- Carries a welding hose along the outside of a robot's swinging arm; two sit one above the other on each robot, so 800 a year.
- Datum: the middle between two M6 threads, 32 apart across the arm, in a milled pad 58 × 26.
- The hose is 28 in diameter and runs along the arm. Its axis lies 19 to the front of the datum and 36 out from the pad.
- It is held by two cable ties 4.8 wide, so that it can't swivel. A snagged hose may pull 220 N outward at the farther tie.
- Ties are changed often. The hose must not rub on the screws' heads, which are 6 high.
- Spatter and grinding dust.

A flat plate would lay the hose on its own screw heads. A Z lifts it clear: a foot on the pad, a step, and a shelf that runs on up the arm. One screw still lies under the hose, which is untied to reach it. Two bends in 3 mm S235 make the Z.

The shelf's top is 22 from the pad, so a 28 mm hose lies at 36 as asked. There are 19 of free height under the shelf to thread a tie. The tie places are 30 and 48 from the screw line. Each has a slot on one side of the hose's seat and an edge notch on the other, so the tie stays put when the hose tugs lengthways.

The pull is worst at the line of the screw holes, where 43 of the 56 mm width is left: 220 N × 48 / (43 × 3²/6) = 164 MPa, against a yield stress of 235. The bracket is tumbled, which takes off the edges that would cut ties, and powder-coated.

CAD program (build123d, mm):

```python
"""Hose bracket."""

import math
from functools import cache
from typing import NamedTuple
from build123d import *

UP = (0, 0, 1)
CUT = Mode.SUBTRACT
PITCH = {3: 0.5, 4: 0.7, 5: 0.8, 6: 1, 8: 1.25, 10: 1.5, 12: 1.75, 14: 2, 16: 2}
TAP_DRILL = {3: 2.5, 4: 3.3, 5: 4.2, 6: 5, 8: 6.8, 10: 8.5, 12: 10.2, 14: 12, 16: 14}
CLEAR = {3: 3.4, 4: 4.5, 5: 5.5, 6: 6.6, 8: 9, 10: 11, 12: 13.5, 14: 15.5, 16: 18, 20: 22}
POINT = 140


def outline(*points):
    """A face through corners (x, y), or (x, y, radius) where they are rounded."""
    edges, marks = [], []
    for before, here, after in zip(points[-1:] + points[:-1], points, points[1:] + points[:1]):
        at = Vector(here[:2])
        if len(here) == 2 or not here[2]:
            marks.append([at])
            continue
        a, b = (Vector(before[:2]) - at).normalized(), (Vector(after[:2]) - at).normalized()
        half = math.acos(a.dot(b)) / 2
        run = here[2] / math.tan(half)
        marks.append([at + a * run, at + (a + b).normalized() * (here[2] / math.sin(half) - here[2]), at + b * run])
    for here, after in zip(marks, marks[1:] + marks[:1]):
        if len(here) == 3:
            edges.append(Edge.make_three_point_arc(*here))
        if (here[-1] - after[0]).length > 1e-6:
            edges.append(Edge.make_line(here[-1], after[0]))
    return upward(Face(Wire(edges)))


def upward(face):
    return face if face.normal_at().Z > 0 else -face


def rect(x0, x1, y0, y1, r=0):
    return outline((x0, y0, r), (x1, y0, r), (x1, y1, r), (x0, y1, r))


def strip(t, *points):
    """The section of bent sheet. One face runs through the points, and the metal lies to their left; a bend's inside radius is t, or a point's third value."""
    ways = [(Vector(b[:2]) - Vector(a[:2])).normalized() for a, b in zip(points, points[1:])]
    near, far = [], []
    for point, came, goes in zip(points, ways[:1] + ways, ways + ways[-1:]):
        turn, r = came.cross(goes).Z, point[2] if len(point) > 2 else t
        mitre = Vector(point[:2]) + Vector(UP).cross(came + goes) * (t / (1 + came.dot(goes)))
        near.append((*point[:2], r + t * (turn > 0) if turn else 0))
        far.append((mitre.X, mitre.Y, r + t * (turn < 0) if turn else 0))
    return outline(*near, *far[::-1])


def prism(face, z0, z1, on=Plane.XY, mode=Mode.ADD, taper=0):
    """Extrudes a face from z0 to z1 along the plane's normal; with taper it narrows toward z1."""
    if not taper:
        return extrude(on.offset(z0) * face, amount=z1 - z0, dir=on.z_dir, mode=mode)
    top = face.outer_wire().offset_2d(-abs(z1 - z0) * math.tan(math.radians(taper)), kind=Kind.INTERSECTION)
    return loft([on.offset(z0) * face, on.offset(z1) * Face(top)], ruled=True, mode=mode)


def along(face, x0, x1, mode=Mode.ADD, taper=0):
    """Extrudes a front view (y, z) from x0 to x1."""
    return prism(face, x0, x1, Plane.YZ, mode, taper)


class Holes(NamedTuple):
    """Like holes that enter the plane from its outside."""
    on: Plane
    at: list
    d: float
    depth: float
    kind: str = "drill"  # or "tap", "ream"
    blind: bool = False
    sunk: tuple = ()  # counterbore: diameter, depth
    fine: float = 0  # pitch of a fine thread
    through: float = 0  # the drill goes on so far under a short thread
    point: float = POINT

    @property
    def pitch(self):
        return self.fine or PITCH.get(self.d, 0)

    @property
    def core(self):
        """The drill's diameter."""
        return {"drill": self.d, "ream": round(self.d - 0.2, 1), "tap": self.d - self.fine if self.fine else TAP_DRILL.get(self.d)}[self.kind]

    @property
    def drilled(self):
        """How deep the drill's full diameter goes."""
        return self.through or self.depth + self.blind * {"drill": 0, "ream": 1, "tap": 2 * self.pitch}[self.kind]

    def threads(self):
        ends = [[list(self.on.from_local_coords((x, y, -z))) for z in (0, self.depth)] for x, y in self.at]
        return [{"male": False, "d": self.d, "pitch": self.pitch, "from": a, "to": b} for a, b in ends]

    def seats(self, lift=0):
        """Where the heads of the screws in these holes bear."""
        return [self.on.location * Pos(x, y, lift - (self.sunk[1] if self.sunk else 0)) for x, y in self.at]


def clearance(on, at, m, depth, sunk=()):
    return Holes(on, at, CLEAR[m], depth, sunk=sunk)


def drill(*tables):
    for h in tables:
        r, core = h.d / 2, h.core / 2
        mouth = [(0, 0), (h.sunk[0] / 2, 0), (h.sunk[0] / 2, -h.sunk[1]), (r, -h.sunk[1])] if h.sunk else [(0, 0), (r, 0)]
        run_out = [(core, -h.depth), (core, -h.drilled)] if h.drilled > h.depth else []
        tip = h.drilled + h.blind * core / math.tan(math.radians(h.point / 2))
        tool = Solid.revolve(Plane.XZ * outline(*mouth, (r, -h.depth), *run_out, (0, -tip)), 360, Axis.Z)
        add([h.on.location * Pos(x, y) * tool for x, y in h.at], mode=CUT)


HOSE_BRACKET_GAP = 32
BRACKET_T = 3
HOSE_D = 28
NOTCH = 4


def notches(xs, y, z, on=Plane.XY):
    for x in xs:
        prism(rect(x - NOTCH, x + NOTCH, y - 3, y + 3, 0.5), z, z + BRACKET_T, on, CUT)


HOSE_STEP, HOSE_HALF, HOSE_X, HOSE_TIE_Y = 22, 28, 19, (30, 48)
HOSE_HOLES = clearance(Plane.XY.offset(BRACKET_T), [(-HOSE_BRACKET_GAP / 2, 0), (HOSE_BRACKET_GAP / 2, 0)], 6, BRACKET_T)


@cache
def make_hose_bracket():
    with BuildPart() as bracket:
        along(strip(BRACKET_T, (-11, 0), (15, 0), (15, HOSE_STEP - BRACKET_T), (60, HOSE_STEP - BRACKET_T)), -HOSE_HALF, HOSE_HALF)
        for y in HOSE_TIE_Y:
            notches((-HOSE_HALF, HOSE_X - HOSE_D / 2 - NOTCH, HOSE_HALF), y, HOSE_STEP - BRACKET_T)
        drill(HOSE_HOLES)
    return bracket.part


result = make_hose_bracket()
```
